A hollow shaft runs along a robot's forearm and bends its wrist. This gear sits on the shaft's front end and hands the drive to a parallel shaft.

- Shaft: 25 mm, ground, with a 14 mm bore in which a 12 mm shaft turns and sticks out in front. The hollow shaft ends 24.5 mm in front of the datum, and from 26 mm the 12 mm shaft carries a gear 42 mm across. A ball bearing 6205 stands behind the gear; its inner ring's front face is the datum.
- A circlip on the shaft holds from 21 mm in front of the datum.
- Mate: 44 teeth, module 1, 20°, no profile shift, 42 mm away, teeth from 11 to 21 mm in front of the datum. Ratio 40:44, play 0.06 mm on fixed centres.
- Torque: up to 15.5 Nm, reversing, at about 330 rpm, in oil.
- Room: 27 mm round the shaft's axis.
- It must come off the shaft without force on the bearing.
- 1,000 a year.

The ratio and centres fix 40 teeth of module 1, so what is left is width, hub and hold. The tooth force is 15.5 / 0.020 = 775 N. On 10 mm of width the root sees about 775 / (10 × 1 × 0.39) = 200 MPa, which case-hardened 16MnCr5 bears for a long life. The gear is turned, broached, hobbed, hardened, and ground on bore and teeth.

The hub is 34 mm across and runs back to the bearing. It presses on the inner ring only, and with the circlip in front it fixes the gear endways without a nut. Overall length is 21 mm.

A 5 mm key drives it, since a cross pin would block a hollow shaft. Over the keyway 2.2 mm of hub remain, and about 4 mm under the teeth. The bore is 0.01 mm tighter than the shaft. That grips with about 17 MPa on 1,650 mm², so at a friction of 0.12 a cold gear would take 3.4 kN to press on. It is warmed by 100 K instead, which opens the bore by 0.03 mm, and slides on. To take it off, the wrist is removed and the 12 mm shaft, freed at its rear end, is drawn out forward with its gear, which hides the circlip and the hollow shaft's end. Then the circlip is removed, and a puller hooks behind the teeth and pushes on the rim of the hollow shaft's end, so no force passes the bearing.

CAD program (CadQuery, mm):

```python
"""Bend pinion: z runs rearward from its front face, at the circlip, to the bearing's inner ring (the datum) at z = 21."""

import math
import cadquery as cq


class Spur:
    def __init__(self, module, teeth, shift, start, end, play):
        self.module, self.teeth, self.shift = module, teeth, shift
        self.start, self.end, self.play = start, end, play


def polar(radius, angle):
    return radius * math.cos(math.radians(angle)), radius * math.sin(math.radians(angle))


def tip(gear):
    return gear.module * (gear.teeth + 2 + 2 * gear.shift)


FIXED_PLAY = 0.06  # on fixed centres, where bores, run-out and a cold start take up to 0.04 of it
KEY_HEIGHT = {5: 5, 6: 6, 8: 7}  # DIN 6885, by width
K5 = 0.01
BEND_SEAT = 25 + K5
BEND_KEY = (5, 12, 3)
WRIST_REAR = 166
WRIST_FLOOR = 126
SHAFT_PINION, WRIST_GEAR = Spur(1, 40, 0, 0, 10, FIXED_PLAY), Spur(1, 44, 0, 0, 10, FIXED_PLAY)
WRIST_GEAR_LENGTH = 25
KEEPER_T = 3
TURN_PLANE = WRIST_FLOOR + KEEPER_T + 1
PINION_NUT = TURN_PLANE + WRIST_GEAR_LENGTH
BEND_PLANE = PINION_NUT - WRIST_GEAR.end
LENGTH = WRIST_REAR - BEND_PLANE
EDGE = 0.5


def half_tooth(radius, pitch_radius, thickness, pressure):
    """Half the angle that an involute tooth takes at a radius."""
    angle = math.radians(pressure)
    roll = math.acos(min(1, pitch_radius * math.cos(angle) / radius))
    return math.degrees(thickness / 2 / pitch_radius + math.tan(angle) - angle - math.tan(roll) + roll)


def spur_flank(gear, count=3):
    """The root's radius, and the (radius, half the tooth's angle) of some points from the involute's foot to just over the tip."""
    r = gear.module * gear.teeth / 2
    thickness = gear.module * (math.pi / 2 + 2 * gear.shift * math.tan(math.radians(20))) - gear.play / 2
    root, top = r - gear.module * (1.25 - gear.shift), tip(gear) / 2 + 0.05 * gear.module
    foot = max(root, r * math.cos(math.radians(20)))
    return root, [(q, half_tooth(q, r, thickness, 20)) for q in (foot + (top - foot) * k / (count - 1) for k in range(count))]


def spur_gaps(gear):
    """The gaps between the teeth; a tooth stands on +x."""
    root, flank = spur_flank(gear)
    (foot, foot_angle), (middle, middle_angle), (top, top_angle) = flank
    step = 360 / gear.teeth
    gaps = (
        cq.Workplane("XY", origin=(0, 0, gear.start))
        .circle(top + 1)
        .moveTo(*polar(root, foot_angle))
    )
    for k in range(1, gear.teeth + 1):
        a = k * step
        gaps = (
            gaps.lineTo(*polar(root, a - foot_angle))
            .lineTo(*polar(foot, a - foot_angle))
            .threePointArc(polar(middle, a - middle_angle), polar(top, a - top_angle))
            .lineTo(*polar(top, a + top_angle))
            .threePointArc(polar(middle, a + middle_angle), polar(foot, a + foot_angle))
            .lineTo(*polar(root, a + foot_angle))
        )
    return gaps.close().extrude(gear.end - gear.start)


def keyway_top(key, bore):
    return bore / 2 + KEY_HEIGHT[key[0]] - key[2] + 0.3


def keyway(key, bore, length):
    return cq.Workplane("XY").box(keyway_top(key, bore), key[0], length, centered=(False, True, False))


blank = (
    cq.Workplane("XY")
    .circle(tip(SHAFT_PINION) / 2)
    .extrude(SHAFT_PINION.end)
    .edges("%CIRCLE")
    .chamfer(EDGE)
    .faces(">Z")
    .workplane()
    .circle(34 / 2)
    .extrude(LENGTH - SHAFT_PINION.end)
    .faces(">Z")
    .workplane()
    .hole(25)
    .faces(">Z")
    .edges()
    .chamfer(EDGE)
    .faces("<Z")
    .edges(cq.selectors.RadiusNthSelector(0))
    .chamfer(EDGE)
)

result = blank.cut(spur_gaps(SHAFT_PINION)).cut(keyway(BEND_KEY, BEND_SEAT, LENGTH))
```
